A satellite receiver, 20 x 20 x 8 mm and 7 g, has to ride behind the tail of a quadcopter and face up and 15° aft. The tray for it slides down over two 5 mm pillars before the body is closed. They stand on the deck at x = -78, y = ±14, with x to the nose and z = 0 on the deck. The deck ends at x = -84, and from z = 10 upwards the pillars belong to an aerial mount. The ground is at z = -15. Four thin wires, 4 mm wide together, come along the middle of the deck to the receiver. At full thrust the craft pulls 9.5 g. Annual need: 200, in snow and frost.

The load is only 0.65 N, so the pillars can locate the tray without screws, and the mount above keeps it down. With 200 a year and a sloping pocket, I print it in PETG, upside down on supports.

A cross block, 10 mm high, fills the room under the aerial mount. Its bores are 5.4 mm, for 0.4 mm of play, with 1.5 mm of wall. Behind the deck's edge, a tray of 32 x 26 mm slopes down by 15°. Its low end stays 6.7 mm above the ground.

The pocket is 20.6 mm square, 0.3 mm free on each side, with a 2 mm floor and rims 4.5 mm high. The receiver stands 3.5 mm above them and is stuck to the floor. A channel 6 mm wide and 3.5 mm high under the block lets the wires through along the deck.

The model, in build123d:

```python
"""GPS tray. Slides onto the tail standoffs and slopes down behind the deck. z = 0 on the deck."""

from build123d import *

BAY_H = 20
TAIL_POST = (-78, 14)
GPS_W, GPS_H = 20, 8
SLEEVE_D, SLEEVE_BORE, SLEEVE_H = 8.4, 5.4, BAY_H / 2
TRAY_X, TRAY_SLOPE, TRAY_L, TRAY_W, TRAY_T, TRAY_FLOOR, GPS_AT, GPS_PLAY = -85, 15, 32, 26, 6.5, 2, 19.5, 0.3


def pair(x, y):
    """A place on the right side and its mirror on the left."""
    return [(x, -y), (x, y)]


def rounded(corners):
    """A polygon from corners (x, y, radius)."""
    with BuildSketch() as shape:
        Polygon(*[c[:2] for c in corners], align=None)
        for x, y, r in corners:
            if r:
                fillet(shape.vertices().sort_by_distance((x, y, 0))[0], r)
    return shape.sketch


def across(sketch, y):
    """A side view (x, z), set up at y."""
    return Plane.XZ.offset(-y) * sketch


TRAY = Pos(TRAY_X, 0, 0) * Rot(0, -TRAY_SLOPE, 0)

post_x, post_y = TAIL_POST
with BuildPart() as tray:
    with BuildSketch():
        with Locations((post_x, 0)):
            RectangleRounded(SLEEVE_D, 2 * post_y + SLEEVE_D, 2)
    extrude(amount=SLEEVE_H)
    with BuildSketch(Plane(TRAY)):
        with Locations((-TRAY_L / 2, 0)):
            RectangleRounded(TRAY_L, TRAY_W, 1.5)
    extrude(amount=TRAY_T)
    extrude(across(rounded([(post_x, 0, 0), (post_x, SLEEVE_H, 0), (TRAY_X - 2, SLEEVE_H, 0), (TRAY_X - 8, TRAY_T, 0), (TRAY_X - 8, 0, 0)]), TRAY_W / 2), TRAY_W)
    with BuildSketch(Plane(TRAY).offset(TRAY_FLOOR)):
        with Locations((-GPS_AT, 0)):
            Rectangle(GPS_W + 2 * GPS_PLAY, GPS_W + 2 * GPS_PLAY)
    extrude(amount=2 * GPS_H, mode=Mode.SUBTRACT)
    with Locations((post_x - 6, 0, 0)):  # way for the receiver's cable
        Box(24, 6, 7, mode=Mode.SUBTRACT)
    with Locations(*pair(*TAIL_POST)):
        Hole(SLEEVE_BORE / 2)

result = tray.part
```
